A gear rack drives a carriage along the front of a welded box beam. It needs a true seat on the beam's rough face. Take the rack's screw line as datum.

1. The rack is 2199 mm long, with 18 M6 screws 125 mm apart. Its head seats are 13 mm above its mounting face, and the screws are 25 long.
2. The mounting face must lie 24 mm in front of the beam.
3. The rack's back is 9 mm above the screw line. The pinion below reaches up to 11 mm under that line, with its end face in the plane of the mounting face.
4. Guide rail seats limit the room to 128 mm below and 52 mm above the line.
5. The drive pushes with up to 4.5 kN.
6. Twelve a year; bellows keep the dust off.

A strip welded to the beam and faced afterwards gives a flat seat without machining the beam itself. It is S235 flat bar, sawn to 2220 mm, which leaves 10 mm beyond each end of the rack. Its finished section is 30 × 24, the 24 being the height the rack needs.

The screw line lies 5 mm off the strip's middle. The lower edge then ends 10 mm under the line, 1 mm short of the pinion's tips, so the pinion can't rub on it. The other 20 mm lie above, 9 of them behind the rack and 11 beyond its back.

The M6 threads are 14 deep for 12 mm of screw, and the drill stops inside the 24. At about 9 kN of preload each, 18 screws hold 18 × 9 × 0.15 = 24 kN by friction, against 4.5.

The part in FreeCAD (millimetres):

```python
"""Cross rack strip. The origin is in the middle of its back, which lies on the beam: x points up, y along the beam and z to the front. The rack's screw line is at x = -5."""

import FreeCAD as App
import Part
from FreeCAD import Vector


def row(count, pitch):
    return tuple((k - (count - 1) / 2) * pitch for k in range(count))


PITCH = {3: 0.5, 4: 0.7, 5: 0.8, 6: 1, 8: 1.25, 10: 1.5, 12: 1.75, 16: 2}
RACK_PITCH = 125
CROSS_RACK_SCREW, CROSS_RACK_SCREWS = 6, row(18, RACK_PITCH)
CROSS_RACK_STRIP, CROSS_RACK_OFFSET = (30, 24, 2220), 5


def holes(shape, spots, d, depth):
    return shape.cut([Part.makeCylinder(d / 2, depth, spot, Vector(0, 0, -1)) for spot in spots])


def tapped(shape, spots, m, depth):
    """Blind threads, drilled three pitches deeper."""
    pitch = PITCH[m]
    shape = holes(shape, spots, m, depth)
    return holes(shape, spots, round(m - pitch, 1), depth + 3 * pitch)


def rack_strip(size, screw, screws, across):
    width, thickness, length = size
    strip = Part.makeBox(width, length, thickness, Vector(-width / 2, -length / 2, 0))
    return tapped(strip, [Vector(across, y, thickness) for y in screws], screw, 14)


result = rack_strip(CROSS_RACK_STRIP, CROSS_RACK_SCREW, CROSS_RACK_SCREWS, -CROSS_RACK_OFFSET)
Part.show(result)
```
